- Fixes a landing leg under a spray drone's body plate. 1,600 a year.
- Datum: the plate's underside, where the leg's axis meets it. The leg runs down and outwards, 30 degrees off vertical.
- Plate: 2 mm aluminium, with four M3 screws from above, 29 mm across the lean × 22 mm along it. A plastic shell below leaves a 50 mm round opening.
- Leg: 20 mm tube, 1.5 mm wall, its end 13 mm down the axis. It is bonded in, with an M4 cross bolt 35 mm down the axis, square to the lean.
- Hard landing, one side first: 412 N upwards at the foot, 476 mm down the leg. A tray braces the legs 132 mm down.
- Mud, spray and rinsing.

An angled cup on a flange is awkward to mill, and 1,600 a year pay for a die, so I cast it in A380.

The cup reaches 46 mm down the axis and holds 33 mm of leg. It is cored with draft, then drilled to 20.1 mm for a 0.05 mm bond line. That leaves about 2.6 mm of wall at the mouth. Flat pads, 28 mm across, seat the cross bolt's head and nut. Above the leg the casting is hollowed, which saves metal and keeps the walls even.

The flange is 40 × 36 × 5 mm with 8 mm corners, so it passes the 50 mm opening and sits directly on the plate. Its four holes are tapped.

The screws are the weak spot. Without the tray, the foot's 412 N would act 220 mm outside the flange's outer edge: 91 N m, which pulls the two inner screws, 29 mm from that edge, with 1.6 kN each. The tray lowers that, but a landing test has to show by how much.

CAD program (FreeCAD, mm):

```python
"""Leg socket."""

import FreeCAD as App
import Part
from FreeCAD import Vector
from math import cos, radians, tan

CLEAR = {3: 3.4, 4: 4.5, 5: 5.5}
LEG_D = 20
LEG_WALL = 1.5
SPLAY = 30
LEG_BORE = LEG_D + 0.1  # the socket is drilled out to a bond line of 0.05
TEE_D = 26
BOLT_BOSS = 10
BOLT_GRIP = 28  # across the two pads for the cross bolt
FOOT, FOOT_T, FOOT_SCREWS = (40, 36), 5, (29, 22)  # the leg socket's flange
CUP_FLOOR, CUP_L, CUP_BOLT = 13, 46, 35  # along the leg from the lower plate


def rounded_rectangle(width, height, r):
    """A wire in XY, centred on the origin."""
    x, y = width / 2 - r, height / 2 - r
    arcs = [
        Part.makeCircle(r, Vector(cx, cy, 0), Vector(0, 0, 1), 90 * i, 90 * i + 90)
        for i, (cx, cy) in enumerate([(x, y), (-x, y), (-x, -y), (x, -y)])
    ]
    lines = [
        Part.makeLine(Vector(-x, y + r, 0), Vector(x, y + r, 0)),
        Part.makeLine(Vector(-x - r, y, 0), Vector(-x - r, -y, 0)),
        Part.makeLine(Vector(-x, -y - r, 0), Vector(x, -y - r, 0)),
        Part.makeLine(Vector(x + r, -y, 0), Vector(x + r, y, 0)),
    ]
    return Part.Wire([edge for pair in zip(arcs, lines) for edge in pair])


def rod(d, start, way, length):
    return Part.makeCylinder(d / 2, length, start, way)


def drafted_bore(start, way, length, draft=0.5):
    """A tube's seat as it is cored, with stock for the drill."""
    r = LEG_BORE / 2 - 0.7
    return Part.makeCone(r, r + length * tan(radians(draft)), length, start, way)


def leg_seat(floor, way):
    """The seat as it is drilled; the leg's rim stands where the drill's cone begins."""
    r = LEG_BORE / 2
    start = Vector(0, 0, floor)
    bore = Part.makeCylinder(r, CUP_L, start, Vector(0, 0, way))
    return bore.fuse(Part.makeCone(r, 0, 0.6 * r, start, Vector(0, 0, -way)))


# the lower plate's underside, with the leg along -z
FOOT_PLANE = App.Placement(Vector(0, 0, 0), App.Rotation(Vector(1, 0, 0), -SPLAY))


def above_foot(offset):
    """A block that covers everything above the foot's plane, moved along its normal."""
    block = Part.makeBox(100, 100, 50, Vector(-50, -50, offset))
    return block.transformed(FOOT_PLANE.toMatrix())


def foot_outline(draft):
    outline = rounded_rectangle(FOOT[0] - 2 * draft, FOOT[1] - 2 * draft, 8 - draft)
    return outline.transformed(FOOT_PLANE.toMatrix())


def socket_casting():
    casting = Part.makeCone(TEE_D / 2 - 0.3, TEE_D / 2 + 0.7, CUP_L + 10, Vector(0, 0, -CUP_L))

    # pads for the cross bolt
    width, depth, height = BOLT_GRIP - 0.2, BOLT_BOSS - 1, CUP_BOLT + 12
    grow = height * tan(radians(1))
    bottom = rounded_rectangle(width, depth, 1)
    top = rounded_rectangle(width + 2 * grow, depth + 2 * grow, 1 + grow)
    pads = Part.makeLoft([bottom, top.translated(Vector(0, 0, height))], True, True)
    casting = casting.fuse(pads.translated(Vector(0, 0, -CUP_BOLT - 6)))
    casting = casting.cut(above_foot(0))

    drop = Vector(0, 0, -FOOT_T / cos(radians(SPLAY)))
    foot = Part.makeLoft([foot_outline(0), foot_outline(0.12).translated(drop)], True, True)
    casting = casting.fuse(foot).removeSplitter()

    casting = casting.cut(drafted_bore(Vector(0, 0, -CUP_FLOOR), Vector(0, 0, -1), CUP_L, 0.8))
    core = Part.makeCone(LEG_D / 2 - LEG_WALL, LEG_D / 2 - LEG_WALL - 1, 20, Vector(0, 0, -CUP_FLOOR))
    return casting.cut(core.cut(above_foot(-3)))


socket = socket_casting()
socket = socket.cut(leg_seat(-CUP_FLOOR, -1))
socket = socket.cut(rod(CLEAR[4], Vector(-TEE_D, 0, -CUP_BOLT), Vector(1, 0, 0), 2 * TEE_D))
for x in (-FOOT_SCREWS[0] / 2, FOOT_SCREWS[0] / 2):
    for y in (-FOOT_SCREWS[1] / 2, FOOT_SCREWS[1] / 2):
        hole = Part.makeCylinder(1.5, FOOT_T, Vector(x, y, -FOOT_T))
        socket = socket.cut(hole.transformed(FOOT_PLANE.toMatrix()))

result = socket.removeSplitter()
Part.show(result)
```
